This part divides the two stages of a vacuum pump, leads gas from the first to the second and carries a 17.96 mm journal of each rotor, 8 mm long, with 4 mm between them for a coupling, at 1,450 rpm under about 100 N. In mm across and up from the shaft, seen from the second stage, both chambers lie in rings 84 mm across, concentric with the shaft, and are 50.5 mm bores centred at (0, −5.7); the first delivers at a 12 mm pocket at (15.4, 19.7), the second draws from one 12 mm wide between (−26.6, 7.1) and (−14.8, 17.6), M6 screws pass at ±(28.6, 16.5), 4 mm dowels at (−32.5, −5.7) and (28.6, −16.5), oil at (30, −5.7), and air at (32.7, 4.6) past a 5.9 mm spring that stands on this part. The rim lies in oil at 70 to 90 °C, the first stage's face brings no seal, and 3,000 are needed a year.

Two 8 mm journals and 4 mm for the coupling set the thickness at 20 mm. One 18 mm hole through grey iron is the bearing for both, so the rotors share an axis without any fitting. The load is 100 N / (18 x 8 mm²) = 0.7 N/mm², which oiled iron bears. The disc is turned, its bearing and dowel holes come from one set-up, and both faces are ground because the rotors and vanes run against them.

Gas crosses through a curved slot 10 mm wide on a 29 mm radius, from 55° to 150°. Its ends overlap the delivery and intake pockets, while about 2 mm of face or more separates it from the bores, so the chambers meet only through their pockets.

A 3 mm branch, drilled from the rim at mid-thickness and plugged outside, leads oil from the passing way into the space between the journals, and it feeds both. The air hole is 4 mm, small enough for the spring to stand round it. The face toward the first stage carries the O-ring groove.

The model, in build123d:

```python
"""Middle plate."""

from collections import namedtuple
from math import cos, radians, sin, tan
from build123d import *

UP = (0, 0, 1)
Bore = namedtuple("Bore", "at way d depth kind", defaults=["drill"])  # kind: drill, flat, ream, tap or sink
PITCH = {2.5: 0.45, 3: 0.5, 4: 0.7, 5: 0.8, 6: 1, 8: 1, 12: 1.5, 14: 1.5}


def polar(r, angle):
    return r * cos(radians(angle)), r * sin(radians(angle))


def slope(length, angle):
    return length * tan(radians(angle))


CORD = 2
GROOVE_W = 2.5
GROOVE_DEEP = 1.55
STACK_D, STACK_RING = 84, 76
ROTOR_D = 39
BORE_D = 50.5
JOURNAL_D = 18
TOP_GAP = 0.05
ECCENTRIC = (BORE_D - ROTOR_D) / 2 - TOP_GAP
MIDDLE_T = 20
AIR = polar(33, 8)
AIR_D = 4
STACK_SCREWS = [polar(33, a) for a in (30, 210)]
DOWELS = [polar(33, a) for a in (190, 330)]
DOWEL_D = 4
KIDNEY, KIDNEY_W = (29, 55, 150), 10  # radius, first and last angle
OIL_WAY_R = 30
OIL_WAY_D = 3
PLUG_D = 4
PLUG_L = 6
OIL_WAY = (OIL_WAY_R, -ECCENTRIC)
BRANCH_WAY = Vector(OIL_WAY).normalized()
MIDDLE_BRANCH = MIDDLE_T / 2
STACK_HOLES = lambda length: [Bore((*p, 0), UP, 6.6, length + 0.5) for p in STACK_SCREWS]
DOWEL_HOLES = lambda z, way, depth: [Bore((*p, z), way, DOWEL_D, depth, "ream") for p in DOWELS]
THROUGH_HOLES = lambda length: [*STACK_HOLES(length), *DOWEL_HOLES(0, UP, length + 0.5), Bore((*OIL_WAY, 0), UP, OIL_WAY_D, length + 0.5)]
BRANCH_HOLES = lambda z: [Bore(tuple(BRANCH_WAY * STACK_D / 2 + (0, 0, z)), tuple(-BRANCH_WAY), *size)
                          for size in ((OIL_WAY_D, (STACK_D - JOURNAL_D) / 2 + 0.5), (PLUG_D - 0.01, PLUG_L + 0.5, "ream"))]
MIDDLE_HOLES = [*THROUGH_HOLES(MIDDLE_T), Bore((*AIR, 0), UP, AIR_D, MIDDLE_T + 0.5), *BRANCH_HOLES(MIDDLE_BRANCH)]


def facing(at, way):
    return Plane(at, z_dir=way).location


def turned(points):
    """A solid of revolution about z."""
    with BuildPart() as solid:
        with BuildSketch(Plane.XZ) as outline:
            Polygon(*[p[:2] for p in points], align=None)
            for r, z, corner in (p for p in points if len(p) == 3):
                fillet(outline.vertices().sort_by_distance((r, z, 0))[0], corner)
        revolve(axis=Axis.Z)
    return solid.part


def tube(outer, inner, length):
    return turned([(inner / 2, 0), (outer / 2, 0), (outer / 2, length), (inner / 2, length)])


def pilot(hole):
    """Diameter and depth of the drill that makes a hole, or goes before its tap or reamer."""
    if hole.kind == "tap":
        return hole.d - PITCH[hole.d], hole.depth + 2 * PITCH[hole.d]
    return (round(hole.d - 0.2, 1), hole.depth + 1) if hole.kind == "ream" else (hole.d, hole.depth)


def drill(holes):
    for hole in holes:
        d, depth = pilot(hole)
        outline = [(0, 0), (hole.d / 2, 0), (hole.d / 2, hole.depth), (d / 2, hole.depth), (d / 2, depth), (0, depth + slope(d / 2, 20) * (hole.kind != "flat"))]
        outline = [(0, 0), (hole.d / 2, 0), (0, hole.depth)] if hole.kind == "sink" else list(dict.fromkeys(outline))
        add(facing(hole.at, hole.way) * turned(outline), mode=Mode.SUBTRACT)


def ring_groove(at, way, bore):
    add(facing(at, way) * tube(bore + CORD + GROOVE_W, bore + CORD - GROOVE_W, GROOVE_DEEP), mode=Mode.SUBTRACT)


def arc_slot(arc, width, mode=Mode.ADD):
    r, first, last = arc
    SlotArc(Edge.make_circle(r, start_angle=first, end_angle=last), width, mode=mode)


with BuildPart() as plate:
    add(tube(STACK_D, JOURNAL_D, MIDDLE_T))
    with BuildSketch():  # from the first stage's outlet to the second stage's intake
        arc_slot(KIDNEY, KIDNEY_W)
    extrude(amount=MIDDLE_T, dir=UP, mode=Mode.SUBTRACT)
    ring_groove((0, 0, 0), UP, STACK_RING)
    drill(MIDDLE_HOLES)

result = plate.part
```
